A magnetic gripper needs a replaceable anti-slip face for oily steel sheet. Take the sheet as z = 0. The gripper's metal contact pad stands at z = 0.6 mm: a 32 mm circle with two flats 24.2 mm apart, 1.5 mm high. Above it a round nose of 36 mm runs from z = 2.1 to 9.3 mm, where a 38.7 mm collar begins. The nose has a groove 0.5 mm deep from z = 5.5 to 7.5, and a 0.5 mm chamfer round its lower edge. Side plates leave 40.5 mm across. The magnet pulls thick steel with about 200 N through this piece, and on dry sheet the robot's moves load it with 115 N sideways. Every bit of height between pad and sheet costs pull. Customers push it on and pull it off by hand. Sales are 1,500 a year.

On thick steel, holding 115 N sideways on 200 N of pull takes a friction of 0.58, so the face has to be soft. I choose TPU, which also stretches over the nose and wears well. It is injection moulded, as a tread like this can't sensibly be cut.

Thin sheet saturates and is pulled with less, so there the ring can't be counted on to hold 115 N: at 100 N of pull, say, it would take a friction of 1.15. Measure the pull on the thinnest sheet, and bring the side load on each gripper down in proportion, with slower moves or more grippers.

The piece is a cup, 40 mm across with a 2 mm wall. An inner bead of 0.5 mm snaps into the nose's groove, and its sloped flanks let it go on and off by hand and strip off the mould's core. The window follows the pad with 0.1 mm of play, so the pad's flats stop the ring from turning.

Only the tread lies between pad and sheet level, and it is kept to 0.6 mm. It has 20 pairs of lugs: seven at each round end and three beside each flat. The channels between them drain oil from the contact.

The part in CadQuery (millimetres):

```python
"""Friction ring. A soft cup over the nose, with a window for the contact face and a tread that stands proud of it."""

import math
import cadquery as cq

LEAD_IN = 0.3
SOFT_LEAD_IN = 0.5  # the nose's chamfer, where the ring is pushed on
DRAFT = 0.5  # degrees, on moulded pieces
TREAD_H = 0.6
RING_H = 9.3
PAD_D, PAD_W = 32, 24.2  # metal contact face, round with two flats
PAD_H = 1.5
NOSE_D = 36
NOSE_Z = TREAD_H + PAD_H
BEAD_Z, BEAD_W, BEAD_H = 5.5, 2, 0.5  # the ring's bead and its groove
RING_D = 40
RING_PLAY = 0.1  # round the contact face
TREAD_SLIT = 0.2
END_LUG = (15, 19, 6.5, 0.9, 16.4, 2.6)
SIDE_LUG = (24, 16.5, 3.8, 2, 12.5, 3.3)
FLANK_LUG = (17, 18.3, 12, 1.2, 14.1, 2.3)
END_LUGS, FLANK_ANGLE = 7, 26


def disc(x, radius):
    """A disc as thick as the tread, centred on the x axis."""
    return cq.Workplane("XY").moveTo(x, 0).circle(radius).extrude(TREAD_H)


def lug_pair(span, outer_tip, outer_r, channel, inner_tip, inner_r):
    """An outer lug and the crescent inside it, along +x; the channel between them drains oil."""
    apex, slope = TREAD_SLIT / 2 / math.sin(math.radians(span / 2)), math.tan(math.radians(span / 2))
    wedge = (
        cq.Workplane("XY")
        .polyline([(apex, 0), (apex + RING_D, -RING_D * slope), (apex + RING_D, RING_D * slope)])
        .close()
        .extrude(TREAD_H)
    )
    return (
        disc(inner_tip + inner_r, inner_r)
        .cut(disc(outer_tip + outer_r, outer_r + channel))
        .union(disc(outer_tip + outer_r, outer_r))
        .intersect(wedge)
        .intersect(disc(0, RING_D / 2))
    )


nose, bead, flare = NOSE_D / 2, NOSE_D / 2 - BEAD_H, (RING_H - TREAD_H) * math.tan(math.radians(DRAFT))
ring = (
    cq.Workplane("XZ")
    .polyline([
        (0, TREAD_H), (RING_D / 2, TREAD_H), (RING_D / 2 + flare, RING_H),
        (nose + LEAD_IN, RING_H), (nose, RING_H - LEAD_IN), (nose, BEAD_Z + BEAD_W),
        (bead, BEAD_Z + BEAD_W - 2 * BEAD_H), (bead, BEAD_Z + BEAD_H / 2), (nose, BEAD_Z),
        (nose, NOSE_Z + SOFT_LEAD_IN), (nose - SOFT_LEAD_IN, NOSE_Z), (0, NOSE_Z),
    ])
    .close()
    .revolve(360, (0, 0, 0), (0, 1, 0))
)
window = (
    cq.Workplane("XY")
    .circle(PAD_D / 2 + RING_PLAY)
    .extrude(NOSE_Z)
    .intersect(cq.Workplane("XY").rect(PAD_W + 2 * RING_PLAY, RING_D).extrude(NOSE_Z))
)
ring = ring.cut(window)

# Tread
end, side, flank, pitch = lug_pair(*END_LUG), lug_pair(*SIDE_LUG), lug_pair(*FLANK_LUG), END_LUG[0]
for half in (0, 180):
    lugs = [(end, half + 90 + pitch * (i - (END_LUGS - 1) / 2)) for i in range(END_LUGS)]
    lugs += [(flank, half - FLANK_ANGLE), (flank, half + FLANK_ANGLE), (side, half)]
    for lug, angle in lugs:
        ring = ring.union(lug.rotate((0, 0, 0), (0, 0, 1), angle))

result = ring
```
